This hub carries a slipping gear on a small gearmotor, so that a swinging arm gives way at 0.7 N m; 300 are made a year. Heights are in mm from the gearbox's face: the shaft is 6 across, ends at 15 in a chamfer of 0.8 and has a flat 2.5 from its centre; a bracket reaches 3, with screw heads 5.7 across and 1.7 high whose centres lie 12 from the axis; the gear's 2 mm web starts at 11, with a bore of 10.08 and a recess 31 across below it. The web runs between two friction rings, 30 x 10.2 x 1, pressed by a sliding plate, 1.5 thick, with a hole of 10.2 and flats 8.7 apart, and by a spring, 15 x 11, that gives 80 N at 4.2 length and changes by 30 N per mm; nobody should have to adjust it.

The spring's length must come from the part itself. An M4 x 5 screw with a wide washer, 1.2 mm thick, runs down on the hub's end, and the hub is 16.2 mm long, so the spring is left at 4.2 mm. The thread is 4.7 mm deep, so a 6 mm screw would meet the shaft first. An error of 0.1 mm changes its force by only 3 N.

From below, a collar of 17 mm passes the bracket's screw heads with 0.7 mm to spare and holds an M3 set screw on the shaft's flat. A flange, 30 x 1.5 mm, backs the lower ring inside the gear's recess. Above it a 10 mm round carries the gear.

Two flats, 8.5 mm apart, turn the sliding plate, so the spring never rubs. They start 0.5 mm below the plate, which leaves room for the rings to wear. The 6 mm bore stops on the shaft's end and so sets the hub's height.

303 stainless turns cleanly and resists rust. The body is turned, and the flats are milled.

The model, in CadQuery:

```python
"""Clutch hub. Its flange backs the lower friction ring, its flats drive the pressure plate, and its end sets the spring's length.
z = 0 is the collar's lower face, 3.5 above the gearbox's face; the names in _Z are heights above the floor under the machine."""

import cadquery as cq

SIDES = (-1, 1)
LEAD_IN, BREAK = 0.5, 0.4  # chamfers where parts go in, and on other edges
REAM_STOCK, REAM_SHORT = 0.2, 0.5  # a reamed hole is drilled so much smaller, and so much deeper
THIN = 1.5
GEAR_Z = 49
GEAR_W = 6
GEARBOX_Z = 42
DRIVE_SHAFT = (6, 15)
COLLAR_D, COLLAR_L, HUB_FLANGE, CLUTCH_D, CLUTCH_FLATS = 17, 5, 1.5, 10, 8.5
LINING_D = 30
LINING_T = 1
CLUTCH_WEB = 2
WEAR_ROOM = 0.5
WAVE_FITTED = 4.2
WEB_Z = GEAR_Z + GEAR_W - CLUTCH_WEB  # the hub's flange lies in a recess under the gear, which lets the gearmotor hang high
HUB_Z = WEB_Z - LINING_T - HUB_FLANGE - COLLAR_L
PRESSURE_Z = GEAR_Z + GEAR_W + LINING_T
HUB_TOP = PRESSURE_Z + THIN + WAVE_FITTED
HUB_BORE_L = GEARBOX_Z + DRIVE_SHAFT[1] - HUB_Z  # the bore's floor stops on the shaft's end

length, bore = HUB_TOP - HUB_Z, DRIVE_SHAFT[0]
hub = (
    cq.Workplane("XY")
    .circle(COLLAR_D / 2).extrude(COLLAR_L)
    .faces(">Z").workplane().circle(LINING_D / 2).extrude(HUB_FLANGE)
    .faces(">Z").workplane().circle(CLUTCH_D / 2).extrude(length - COLLAR_L - HUB_FLANGE)
    .faces(">Z").edges().chamfer(LEAD_IN)
    .faces("<Z").workplane().hole(bore, HUB_BORE_L - REAM_SHORT)
    .faces("<Z").workplane().hole(bore - REAM_STOCK, HUB_BORE_L)
    .faces("<Z").edges().chamfer(BREAK)
    .faces("<Z").workplane().hole(4)
)
flats = (
    cq.Workplane("XY", origin=(0, 0, PRESSURE_Z - WEAR_ROOM - HUB_Z))
    .pushPoints([(s * (CLUTCH_FLATS + CLUTCH_D) / 2, 0) for s in SIDES])
    .rect(CLUTCH_D, CLUTCH_D)
    .extrude(length)
)
cross_hole = cq.Workplane("XZ", origin=(0, 0, COLLAR_L / 2)).circle(3 / 2).extrude(COLLAR_D)

result = hub.cut(flats).cut(cross_hole)
```
